- Closes the opening at the root of a robot's forearm fork, and backs two rubber stops for the wrist.
- Datum: the forearm's axis where it meets the seat; y across, z up.
- Forearm: a flat seat, milled 74 wide and 70 high, round an opening 62 across, with M3 threads at y ±30, z ±27. Beside it the wall stays as cast. The fork's tines are 82.4 apart.
- Stops: each is 36 wide and 11 high, and has two pegs, 5 across and 20 apart, at z 23.5 or −23.5.
- At the end of its swing the wrist's round gear flange comes within 2.5 of the seat's plane, at 35.5 above or below the axis.
- A stop may push back with 1.6 kN.
- Cables and motors lie behind.
- Yearly quantity 1,500.

This is a cover that also takes a blow, so it is steel: DC01 sheet, 2 mm, laser cut in one pass with all its holes.

It is 72 wide, which leaves 5.2 to each tine, and 66 high. The height matters: at 33 above the axis the edge ends short of the gear flange, which sweeps past at 35.5 with less than a millimetre to spare in front of a 2 mm sheet. The plate still overlaps the opening by 2 above and below and by 5 at the sides.

The width keeps it on the milled face, which is 74 wide, with 1 to spare at each side. A plate 80 wide would still pass between the tines, but 3 at each side would lie on cast skin, and where that stands proud the plate couldn't lie flat.

Holes of 5.2 take the stops' pegs, so a sideways push does not rest on glue.

The stops lie almost wholly over the opening, with only their outer corners past its edge, so their 1.6 kN bends the sheet near its rim. Whether it dishes at that load is to be tested. Thicker sheet would take up the wrist's room.

The model, in FreeCAD:

```python
"""Throat plate. It is drawn lying on its seat at z = 0: x here is the brief's y, and y is the brief's z."""

import FreeCAD as App
import Part
from FreeCAD import Vector

CLEAR = {3: 3.4, 4: 4.5, 5: 5.5, 6: 6.6, 8: 9}


def corners(u, v, du, dv):
    return [(u + a * du, v + b * dv) for a, b in ((1, 1), (-1, 1), (-1, -1), (1, -1))]


SHEET = 2
THROAT_X = -66  # the seat, from the axis on which the wrist swings; it leaves the wrist's gear flange room as the stops give
THROAT_PLATE = (72, 66)  # width, height; it lies within the milled seat, 74 x 70
J5_PAD_AT = Vector(THROAT_X + SHEET, 0, 23.5)
J5_PEGS = (5, 20)
THROAT_TAPS = corners(0, 0, 30, 27)


def plate(size, r, thick, holes=()):
    """A plate on z = 0. holes: (diameter, places)."""
    width, height = size
    part = Part.makeBox(width, height, thick, Vector(-width / 2, -height / 2, 0))
    upright = [e for e in part.Edges if e.BoundBox.ZLength > thick / 2]
    part = part.makeFillet(r, upright)
    cutters = [
        Part.makeCylinder(d / 2, thick + 2, Vector(x, y, -1))
        for d, places in holes
        for x, y in places
    ]
    return part.cut(cutters) if cutters else part


holes = [(CLEAR[3], THROAT_TAPS), (J5_PEGS[0] + 0.2, corners(0, 0, J5_PEGS[1] / 2, J5_PAD_AT.z))]

result = plate(THROAT_PLATE, 4, SHEET, holes)
Part.show(result)
```
